The tool side of an excavator's tiltrotator turns endlessly inside a cast-iron housing. One plain bearing centres it.

1. The turning hub is steel, 183.95 mm in diameter.
2. The housing has an inner ledge 30 mm high, which can be bored to suit, up to 200 mm.
3. Flat sliding discs cover the ledge's upper and lower faces and take the axial load, so nothing may stand out past the ledge.
4. Radial load: up to 85 kN, from gear tooth forces and a tilted payload together.
5. Speed: 8.5 turns a minute, with frequent stops and reversals.
6. It runs in gear oil behind seals.
7. A workshop must be able to press in a new one.

At 8.5 turns a minute the hub slides at only 0.08 m/s, too slow to count on a full oil film. Phosphor bronze bears such mixed running. A ring this large is turned from a cast tube, bore and outside in one chucking, then parted off and faced.

The ring is 29.8 mm long, to lie 0.1 mm below each face of the ledge. The ledge's full 30 mm leaves no room for error: a ring a few hundredths too long, or pressed in as much too far, stands out and bears on a disc. Between the chamfers 28.8 mm carry the load, and the pressure is 85,000 / (184 × 28.8) = 16 MPa, modest for bronze.

I bore the ledge to 192 mm, which gives a wall of 4 mm. The ring's outside is 192.09, so it is held by its press fit alone. The bore is turned to 184.14. It closes by about 0.09 in the housing, and leaves 0.10 mm on the hub. Chamfers of 0.5 at all four edges guide it in and keep burrs away from the discs.

The part in CadQuery (millimetres):

```python
"""Slide bearing."""

import cadquery as cq

SLIP = 0.05  # the hub is this much under HUB_D, and the fitted bore this much over
LEDGE_TOP = -128
LEDGE_BOTTOM = -158
LEDGE_D = 192
HUB_D = 184
RING_PRESS = 0.09
RING_SINK = 0.1  # the ring lies this much below each face of the ledge, clear of the sliding discs

outside = LEDGE_D + RING_PRESS
inside = HUB_D + SLIP + RING_PRESS
length = LEDGE_TOP - LEDGE_BOTTOM - 2 * RING_SINK

result = (
    cq.Workplane("XY")
    .circle(outside / 2)
    .circle(inside / 2)
    .extrude(length)
    .edges("%CIRCLE")
    .chamfer(0.5)
)
```
